- Arm that swings the hand sideways in a wrist exoskeleton.
- Datum: swing axis, level with the wrist's flexion axis, which crosses at x 22; x to the elbow, z out of the hand's back, mm.
- Shaft: 17 across, end face z 27.1, four M2 threads on a 12.4 circle.
- Bearing boss round it: 27.4 across, down to z 28.5; bearing's face z 27.7.
- Bridge above: lip at z 32.6; its stops meet the arm's sides, 20 apart, at 46° and 31°.
- Hand plate: slides under the arm on a line through (−39, 25) that rises 5° forward. Its post, 7.2 wide and 10 long, sits at x −34, slides 9 ahead and 6 back, and swivels 20°. A disc, 15×3.8, holds it from above.
- Load: 50 N on the plate, any direction, x −39 to −48.
- Wrist's back: 20 above the flexion axis; clear it at 60° extension, hand straight.
- 1,000 a year.

With the plate fully ahead, the push is 50 N × 48 mm = 2.4 N m at the shaft. That calls for PA6-GF30, injection moulded, and a hub plate 4.5 mm thick under the shaft's end. Four countersunk screws enter from below, so no head stands out towards the wrist.

The hub is a bowl with 0.5 mm of room round the bearing boss. The arm's side walls run on round it as a rim, with 1.5 mm radii at the root, because the bending is greatest there.

The arm is a channel 20 wide. The disc runs inside it on a 2 mm floor, and the post in a slot 7.5 × 25.2 mm: 10 for the post and 15 for its travel.

A full round hub, 15.8 in radius, would swing to 16.7 mm above the flexion axis at 60°, 3 mm into the wrist. Its rear is therefore bevelled, and stays about 21 mm up.

The part in CadQuery (millimetres):

```python
"""Hand link."""

import math
import cadquery as cq

WALL = 2
DRAFT, RIB_DRAFT = 1, 0.6           # walls and ribs lean for the mould
M2_CLEAR = 2.4
M2_SINK = 4.5
PILOT_PLAY = 0.15                   # where a moulding locates another piece
SERVO_CASE = 19
SERVO_LIFT = 1.3
LINK_BEARING_BORE = 17
BEARING_WIDTH = 4
TURNED_PLAY, END_FLOAT = 0.02, 0.1
HORN_GAP = 0.4
LINK_HEAD_D = 18.8
LINK_HEAD = 0.9
LINK_PCD = 12.4
LINK_PILOT = 0.5
BEARING_SPREAD = 6.3                # between the middles of the shaft's two bearings
LINK_JOURNAL_D = LINK_BEARING_BORE - TURNED_PLAY
LINK_HORN_LENGTH = LINK_HEAD + BEARING_SPREAD + BEARING_WIDTH + END_FLOAT + LINK_PILOT
LINK_HOLES = [(LINK_PCD / 2 * math.cos(a), LINK_PCD / 2 * math.sin(a)) for a in (math.radians(45 + 90 * k) for k in range(4))]
FLOOR_Z = 36
LINK_BOSS_R = 13.7
SERVO_2_BACK = FLOOR_Z + WALL + SERVO_LIFT + SERVO_CASE
HORN_2 = SERVO_2_BACK - SERVO_CASE - HORN_GAP
LINK_SEAT = HORN_2 - LINK_HORN_LENGTH
LINK_HUB_R, LINK_LOW, LINK_TOP, LINK_CLEAR_R, RAIL_ROOT = 15.8, 22.6, 32, LINK_BOSS_R + 0.5, -10.8
HUB_RIM, HUB_ROUND = (-8, 7), 1.5   # the rail's walls run on round the bridge's boss as a rim, which dies away between these places; the radius where it meets floor and walls
LINK_BEVEL = [(10.8, LINK_LOW), (13, 26.3)]     # the hub's rear is cut back for the wrist at full extension
RAIL_WIDTH, RAIL_HEIGHT, RAIL_END, RAIL_RISE, RAIL_FLOOR = 20, 6, -53.5, 5, 2
PLATE_X, PLATE_Z = -39, 25
RAIL_SWELL, SWELL_BLEND = (-32, -22), 25        # between these places its walls rise to the hub's height
RAIL_NOSE, RAIL_KNEE = 2.6, -20     # the channel's front wall, and where its floor rises to the hub
FLOAT_BACK = 6
FLOAT_AHEAD = 9
PIVOT_X = 5
PIVOT_D = 7.2
PIVOT_LENGTH = 10
SLIDER_D = 15
SLIDER_PLAY = 0.3


def tan(degrees):
    return math.tan(math.radians(degrees))


def level(z):
    return cq.Workplane("XY", origin=(0, 0, z))


def rounded_rect(x, length, width, radius):
    """A rectangle with round corners, its middle at x."""
    return cq.Sketch().push([(x, 0)]).rect(length, width).reset().vertices().fillet(radius).reset()


def on_rail(x, height=0):
    """Side view: a place on the rising rail, that far above its underside."""
    return (x, PLATE_Z + (PLATE_X - x) * tan(RAIL_RISE) + height)


def link_underside():
    """Side view: the link's underside, rising along the rail, flat at the hub and bevelled behind it."""
    return [on_rail(RAIL_END - 1), (PLATE_X + (PLATE_Z - LINK_LOW) / tan(RAIL_RISE), LINK_LOW), *LINK_BEVEL]


channel_front = RAIL_END + RAIL_NOSE

plan = (
    rounded_rect(RAIL_END / 2, -RAIL_END, RAIL_WIDTH, 3)
    .circle(LINK_HUB_R)
    .clean()
    .reset()
    .vertices(cq.selectors.BoxSelector((-LINK_HUB_R, -LINK_HUB_R, -1), (RAIL_ROOT, LINK_HUB_R, 1)))
    .fillet(HUB_ROUND)
    .reset()
)
outline = [
    *link_underside(), (LINK_BEVEL[1][0] - 0.1, LINK_SEAT), (HUB_RIM[1], LINK_SEAT), (HUB_RIM[0], LINK_TOP), (RAIL_SWELL[1], LINK_TOP),
    on_rail(RAIL_SWELL[0], RAIL_HEIGHT), on_rail(RAIL_END + 4, RAIL_HEIGHT), on_rail(RAIL_END - 1, 1.5),
]
side = (
    cq.Sketch()
    .polygon([*outline, outline[0]])
    .reset()
    .vertices(cq.selectors.NearestToPointSelector((*on_rail(RAIL_SWELL[0], RAIL_HEIGHT), 0)))
    .fillet(SWELL_BLEND)
    .reset()
)
link = (
    level(LINK_LOW)
    .placeSketch(plan)
    .extrude(LINK_TOP - LINK_LOW, taper=DRAFT)
    .intersect(cq.Workplane("XZ").placeSketch(side).extrude(2 * LINK_HUB_R, both=True))
)

# the hub is a bowl round the bridge's boss
bowl = (
    level(LINK_SEAT)
    .circle(LINK_CLEAR_R)
    .extrude(FLOOR_Z - LINK_SEAT, taper=-RIB_DRAFT)
    .faces("<Z")
    .edges()
    .fillet(HUB_ROUND)
)
link = link.cut(bowl)

# a rim that centres it on the shaft and faces the lower bearing's inner ring
rim = (
    level(LINK_SEAT)
    .circle(LINK_HEAD_D / 2)
    .circle((LINK_JOURNAL_D + PILOT_PLAY) / 2)
    .extrude(LINK_PILOT)
)
link = link.union(rim)

# the channel for the slider
channel = (
    level(LINK_LOW)
    .placeSketch(rounded_rect(channel_front / 2, -channel_front, SLIDER_D + SLIDER_PLAY, 3))
    .extrude(LINK_TOP - LINK_LOW + 1, taper=-DRAFT)
    .cut(level(LINK_LOW).circle(LINK_CLEAR_R + WALL).extrude(FLOOR_Z - LINK_LOW, taper=DRAFT))
    .intersect(
        cq.Workplane("XZ")
        .polyline([on_rail(RAIL_END, RAIL_FLOOR), on_rail(RAIL_KNEE, RAIL_FLOOR), (RAIL_ROOT, LINK_SEAT), (RAIL_ROOT, FLOOR_Z), (RAIL_END, FLOOR_Z)])
        .close()
        .extrude(RAIL_WIDTH, both=True)
    )
)
link = link.cut(channel)

# the slot for the hand plate's post
slot = (
    level(LINK_LOW - 1)
    .placeSketch(rounded_rect(
        PLATE_X + PIVOT_X + (FLOAT_BACK - FLOAT_AHEAD) / 2 + 0.1,
        PIVOT_LENGTH + FLOAT_BACK + FLOAT_AHEAD + 0.15, PIVOT_D + SLIDER_PLAY, 2,
    ))
    .extrude(FLOOR_Z - LINK_LOW)
)
link = link.cut(slot)

underside = cq.Workplane(cq.Plane(origin=(0, 0, LINK_LOW), xDir=(1, 0, 0), normal=(0, 0, -1)))
link = (
    link.copyWorkplane(underside)
    .pushPoints(LINK_HOLES)
    .cskHole(M2_CLEAR, M2_SINK, 90, depth=LINK_SEAT - LINK_LOW)
)

result = link
```
